Two plug-in optical modules slide over this floor, which closes the underside of their shielded cage and must ground both them and the circuit board 0.35 mm below it. Measured from the cage's middle, front face and the floor's underside (x, y, z), it meets side walls 0.25 thick at x ±19, their lower edges at z 0.25, with shoulders 3 wide reaching the board at y 7.4, 16.4, 25.4 and 34.4, feet 1.2 wide at y 21.1 and 30.1, each in the middle of a notch 4.8 long where the wall's edge rises to z 0.5, and above those feet outward barbs 1.3 wide with upper ends at z 3.4; and a central divider 0.3 thick with shoulders at the same four places and tabs 2 long at y 12, 21 and 30, folded under by turns to left, right and left. The ports are centred at x ±9.5, their mouth is at y 0.75, connectors stand on the board from y 40, it works from -40 to 85 °C, and 100,000 are needed a year.

The floor must lock to the walls and also press on things above and below it, so springy sheet suits it: hard nickel silver, 0.25 thick, from a progressive die.

Four tabs rise outside the side walls. Each has a window that snaps over a barb with 0.05 of play, and a slot at its foot for the wall's own foot. Tongues reach out under the walls beside the shoulders.

The floor ends at y 39.2, clear of the connectors. There each port has seven leaves, 1.8 wide. Four bend down to the board and three up to the module, each bearing with a round crown that is pushed back 0.25. Over 7.1 of length that gives 1.5 x 135,000 x 0.25 x 0.25 / 7.1² = about 250 MPa, under half of the 550 MPa yield.

Slots along the middle pass the divider's shoulders and tabs, with extra width on the side to which each tab folds.

The part in FreeCAD (millimetres):

```python
"""Floor."""

import math

import FreeCAD as App
import Part
from FreeCAD import Vector

PITCH = 19
PORT_X, SIDES = (-PITCH / 2, PITCH / 2), (-1, 1)
T, R = 0.25, 0.25  # cage sheet and its inside bend radius
DIVIDER_T = 0.3  # thickness of the central divider
WALL_X = PITCH
FRONT_Y = 0.75
PLAY, CORNER = 0.05, 0.15  # round a tab in its slot; punched corners
PIN_Y = (7.4, 16.4, 25.4, 34.4, 45.6)
STANDOFF = DIVIDER_T + PLAY
SHOULDER_W = 3
FLOOR_END_Y = 39.2  # open behind for the board's connectors
LEAVES, LEAF_PITCH, LEAF_L, LEAF_SLIT = 7, 2.2, 8, 0.4  # ground leaves
LEAF_PRESS, LEAF_TIP = 0.25, (0.9, 0.2)  # how far board and module bend them back; length and fall of the tip behind the crown
TONGUES, TONGUE_OUT = ((12, 5.4), (37.7, 3)), 0.45  # under the side walls: middle, length
TAB_Y, TAB_W, TAB_TOP, FOOT_W = (21.1, 30.1), 3.8, 5, 1.2
TAB_WINDOW, TAB_CATCH_Z = (2.2, 1.6), 3.4
FLOOR_TABS = ((12, 2, -1), (21, 2, 1), (30, 2, -1))
FOLD_R = 0.25


def strip(points, width, radius=R):
    """Bent strip, from the corners of its middle line and its inside radius.

    The line is bent in the XY plane, and the width is centred on it.
    """
    points = [Vector(x, y, -width / 2) for x, y in points]
    runs = [(b - a).normalize() for a, b in zip(points, points[1:])]
    middle = radius + T / 2
    bends = []
    for corner, u, v in zip(points[1:-1], runs, runs[1:]):
        turn = math.copysign(1, u.cross(v).z)
        centre = corner + (v - u).normalize() * (middle / math.cos(u.getAngle(v) / 2))
        rays = (Vector(u.y, -u.x, 0) * turn, (u - v).normalize(), Vector(v.y, -v.x, 0) * turn)
        bends.append((centre, rays, turn))

    first = Vector(-runs[0].y, runs[0].x, 0) * (T / 2)
    last = Vector(-runs[-1].y, runs[-1].x, 0) * (T / 2)
    start, end = points[0] + first, points[-1] + last
    back = points[-1] - last, points[0] - first

    # along the left side, then back along the right
    section, here = [], start
    for centre, rays, turn in bends:
        a, b, c = [centre + ray * (middle - turn * T / 2) for ray in rays]
        section += [Part.LineSegment(here, a), Part.Arc(a, b, c)]
        here = c
    section += [Part.LineSegment(here, end), Part.LineSegment(end, back[0])]
    here = back[0]
    for centre, rays, turn in reversed(bends):
        a, b, c = [centre + ray * (middle + turn * T / 2) for ray in rays]
        section += [Part.LineSegment(here, c), Part.Arc(c, b, a)]
        here = a
    section += [Part.LineSegment(here, back[1]), Part.LineSegment(back[1], start)]

    wire = Part.Wire([curve.toShape() for curve in section])
    return Part.Face(wire).extrude(Vector(0, 0, width))


def block(middle, size):
    """Box centred on a point."""
    return Part.makeBox(*size, Vector(*middle) - Vector(*size) * 0.5)


def punched(box, axis):
    """Box with its edges along the axis rounded as punched corners."""
    edges = [e for e in box.Edges if abs(e.Curve.Direction.dot(axis)) > 0.9]
    return box.makeFillet(CORNER, edges)


def rounded_plate(y, width, length):
    """Piece of the floor with punched corners, its middle at y."""
    return punched(block((0, y, T / 2), (width, length, T)), Vector(0, 0, 1))


edge, tab_x, root = WALL_X - T / 2 - PLAY, WALL_X + T, FLOOR_END_Y - LEAF_L
front_l = PIN_Y[0] - SHOULDER_W / 2 - PLAY - FRONT_Y

floor = block((0, (FRONT_Y + FLOOR_END_Y) / 2, T / 2), (2 * edge, FLOOR_END_Y - FRONT_Y, T))
floor = floor.fuse(rounded_plate(FRONT_Y + front_l / 2, 2 * WALL_X + T, front_l))
for y, length in TONGUES:
    floor = floor.fuse(rounded_plate(y, 2 * (WALL_X + TONGUE_OUT) + T, length))

# slots for the divider's pins and tabs
for y in PIN_Y[:-1]:
    floor = floor.cut(block((0, y, T / 2), (DIVIDER_T + 2 * PLAY, SHOULDER_W + 2 * PLAY, T)))
for y, length, side in FLOOR_TABS:
    # room for the bend on the side that each tab is folded to
    floor = floor.cut(
        block(
            (side * (FOLD_R - PLAY) / 2, y, T / 2),
            (DIVIDER_T + FOLD_R + PLAY, length + 2 * PLAY, T),
        )
    )
for x in PORT_X:
    floor = floor.cut(
        block((x, root + LEAF_L / 2, T / 2), (LEAVES * LEAF_PITCH + LEAF_SLIT, LEAF_L, T))
    )
floor = floor.removeSplitter()

# ground leaves, by turns down to the board and up to the module; each bears with a round crown
leaf_turn = App.Rotation(Vector(1, 1, 1), 120)  # X to Y, Y to Z
leaves = []
for first, rise in enumerate((-STANDOFF - LEAF_PRESS, LEAF_PRESS)):
    places = [x + (n - LEAVES // 2) * LEAF_PITCH for x in PORT_X for n in range(first, LEAVES, 2)]
    crown = (FLOOR_END_Y - LEAF_TIP[0], T / 2 + rise)
    tip = (FLOOR_END_Y, T / 2 + rise - math.copysign(LEAF_TIP[1], rise))
    points = [(root - 1, T / 2), (root + LEAF_SLIT, T / 2), crown, tip]
    for x in places:
        leaf = strip(points, LEAF_PITCH - LEAF_SLIT, 2 * R)
        leaf.Placement = App.Placement(Vector(x, 0, 0), leaf_turn)
        leaves.append(leaf)
floor = floor.multiFuse(leaves).removeSplitter()

# snap tabs, each with a window for its barb and a slot for the wall's foot
tab_turn = App.Rotation(Vector(1, 0, 0), 90)  # Y to Z
depth = tab_x - edge + PLAY
for s in SIDES:
    for y in TAB_Y:
        tab = strip([(s * tab_x, TAB_TOP), (s * tab_x, T / 2), (s * (edge - 1), T / 2)], TAB_W)
        tab.Placement = App.Placement(Vector(0, y, 0), tab_turn)
        floor = floor.fuse(tab)

        window = punched(
            block(
                (s * tab_x, y, TAB_CATCH_Z + PLAY - TAB_WINDOW[1] / 2),
                (2 * depth, *TAB_WINDOW),
            ),
            Vector(1, 0, 0),
        )
        foot = block(
            (s * tab_x, y, 0),
            (2 * depth, FOOT_W + 2 * PLAY, 2 * (T + R + 2 * PLAY)),
        )
        floor = floor.cut(window).cut(foot)

result = floor.removeSplitter()
Part.show(result)
```
